Background: a finned heat sink rests on the roof of a module cage and is lifted by each module that enters. Something must press it down and keep it in place lengthways.

Requirements, in mm, with z from the board and x from the middle between the sink's two cross grooves:
- Grooves at x ±8, 2.2 wide, floors at z 10.5, between fins 3 apart; the sink is 18.2 wide.
- Lift 0.3 in use, 0.6 at most. Press with 5 to 20 N in use, and still press with no module in.
- Cage 19.25 wide, roof at z 9.7. Each side wall has two catches at x ±10.2, 2.6 wide, pointing down and 0.44 proud, lower ends at z 6.94. Stops below them reach up to z 5.46.
- Light pipes pass above, undersides at z 13.1, out to 7.3 from the centre plane.
- Total width 24 at most.
- Fitted by hand from above, freed with a small screwdriver.
- 200,000 a year.

Two bars in the grooves can do both jobs, pressing and locating. I join them with a rail on each side into one closed frame, blanked from 0.25 mm stainless spring strip 301 and then formed. Hard strip wants generous bends, so the inside radius is 1 mm.

The bars are 2 mm wide, which leaves 0.1 mm a side in the grooves. They are dipped 0.25 mm below the groove floors, so they press on an empty port too. With a module in they bend 0.55 mm: 3.5 N for the pair with hinged ends, 14 N with clamped ones. The rails tilt a little, so I estimate 9 N, to be tested.

Each rail has two eyelets, 3 x 1.5 mm, whose lower edges pull up against the catches. Two raised tabs per rail take the thumbs. Between them a tab flares out by 15° for the screwdriver. The width comes to 20.4 mm.

The part in FreeCAD (millimetres):

```python
"""Clip."""

import FreeCAD as App
import Part
from FreeCAD import Vector
from math import cos, radians, sin, tan

T = 0.25
EDGE_R = 0.15
LAP_GAP = 0.02
PIN_ROWS = 19
ROOF = 9.7
HALF = (PIN_ROWS + T) / 2
LANCE_L = 1.3
LANCE_RISE = 20
CATCH_ROOT = 8.2
FIN_L = 1
FIN_GAP = 2
FIN_GROUPS = (4, 5, 6)
BAR_SLOT_W = 3
BAR_SEAT = 0.8
FIN_X = [(FIN_L + FIN_GAP) * (sum(FIN_GROUPS[:g]) + k) + g * (BAR_SLOT_W - FIN_GAP) for g, n in enumerate(FIN_GROUPS) for k in range(n)]
FIN_SLOTS = [((a + FIN_L + b) / 2, b - a - FIN_L) for a, b in zip(FIN_X, FIN_X[1:])]
BAR_X = [x for x, width in FIN_SLOTS if width == BAR_SLOT_W]
CLIP_T, CLIP_R = 0.25, 1  # hard strip takes a radius of four thicknesses
BAR_PITCH = BAR_X[1] - BAR_X[0]
BAR_W = 2
BAR_TOP = 11.9
BAR_FLAT, BAR_PRESS = 3, 0.25  # each dip is formed so much deeper than its seat
BAR_LOW = ROOF + BAR_SEAT - BAR_PRESS
RAIL_L, RAIL_LOW, RAIL_Y = 26, 6.2, HALF + LAP_GAP + CLIP_T / 2
CATCH_PITCH, EYELET_L, EYELET_H = 20.4, 3, 1.5
EYELET_Z = CATCH_ROOT - LANCE_L * cos(radians(LANCE_RISE)) - T / 2 * sin(radians(LANCE_RISE))
PUSH_PITCH, PUSH_W, PUSH_TOP = 8.4, 3.4, 11.7
RELEASE_W, RELEASE_ROOT, RELEASE_KNEE, RELEASE_L, RELEASE_ANGLE = 3.8, 8.1, 8.5, 1.2, 15


def strip(corners, radius, thickness):
    """Section of a bent strip, from the corners of its middle line and their inside radius."""
    points = [Vector(0, y, z) for y, z in corners]
    ways = [(b - a).normalize() for a, b in zip(points, points[1:])]
    normals = [Vector(0, -w.z, w.y) for w in ways]
    middle_r = radius + thickness / 2

    def side(offset):
        """Start, bends and end of the line at this offset to the left of the middle line."""
        bends = []
        for p, u, v, m, n in zip(points[1:], ways, ways[1:], normals, normals[1:]):
            half_turn = u.getAngle(v) / 2
            reach = middle_r * tan(half_turn)
            inward = (v - u).normalize()
            centre = p + inward * (middle_r / cos(half_turn))
            bend_r = middle_r - offset if inward.dot(m) > 0 else middle_r + offset
            bends.append((p - u * reach + m * offset, centre - inward * bend_r, p + v * reach + n * offset))
        return points[0] + normals[0] * offset, bends, points[-1] + normals[-1] * offset

    left_start, left_bends, left_end = side(thickness / 2)
    right_start, right_bends, right_end = side(-thickness / 2)
    section = []
    last = left_start
    for a, middle, b in left_bends:
        section += [Part.LineSegment(last, a), Part.Arc(a, middle, b)]
        last = b
    section += [Part.LineSegment(last, left_end), Part.LineSegment(left_end, right_end)]
    last = right_end
    for a, middle, b in reversed(right_bends):
        section += [Part.LineSegment(last, b), Part.Arc(b, middle, a)]
        last = a
    section += [Part.LineSegment(last, right_start), Part.LineSegment(right_start, left_start)]
    return Part.Face(Part.Wire([curve.toShape() for curve in section]))


def plate(length, height, low, thickness):
    """An upright plate with rounded corners, standing at the height low."""
    box = Part.makeBox(length, thickness, height, Vector(-length / 2, -thickness / 2, low))
    corners = [e for e in box.Edges if abs(e.tangentAt(e.FirstParameter).y) > 0.9]
    return box.makeFillet(EDGE_R, corners)


def bar_section():
    """A dipped bar and the rails under its ends."""
    half = [(RAIL_Y, RAIL_LOW), (RAIL_Y, BAR_TOP), (BAR_FLAT / 2, BAR_LOW + CLIP_T / 2)]
    return strip(half + [(-y, z) for y, z in reversed(half)], CLIP_R, CLIP_T)


def clip_frame():
    """One closed frame: two whole rails and two dipped bars."""
    out, up = RELEASE_L * sin(radians(RELEASE_ANGLE)), RELEASE_L * cos(radians(RELEASE_ANGLE))
    rail = plate(RAIL_L, ROOF - RAIL_LOW, RAIL_LOW, CLIP_T).cut(
        plate(PUSH_PITCH - PUSH_W, PUSH_TOP, RELEASE_ROOT, 2 * CLIP_T)
    )
    push = plate(PUSH_W, PUSH_TOP - RAIL_LOW, RAIL_LOW, CLIP_T)
    for x in (-PUSH_PITCH / 2, PUSH_PITCH / 2):
        rail = rail.fuse(push.translated(Vector(x, 0, 0)))
    rail = rail.removeSplitter()
    frame = rail.translated(Vector(0, -RAIL_Y, 0)).fuse(rail.translated(Vector(0, RAIL_Y, 0)))
    # Release tabs, flared for a screwdriver
    for side in (-1, 1):
        release = [(side * RAIL_Y, RAIL_LOW), (side * RAIL_Y, RELEASE_KNEE), (side * (RAIL_Y + out), RELEASE_KNEE + up)]
        tab = strip(release, CLIP_R, CLIP_T).extrude(Vector(RELEASE_W, 0, 0))
        frame = frame.fuse(tab.translated(Vector(-RELEASE_W / 2, 0, 0)))
    bar = bar_section().extrude(Vector(BAR_W, 0, 0))
    for x in (-BAR_PITCH / 2, BAR_PITCH / 2):
        frame = frame.fuse(bar.translated(Vector(x - BAR_W / 2, 0, 0)))
    return frame.removeSplitter()


clip = clip_frame()
eyelet = plate(EYELET_L, EYELET_H, EYELET_Z, 4 * RAIL_Y)
for x in (-CATCH_PITCH / 2, CATCH_PITCH / 2):
    clip = clip.cut(eyelet.translated(Vector(x, 0, 0)))

result = clip.removeSplitter()
Part.show(result)
```
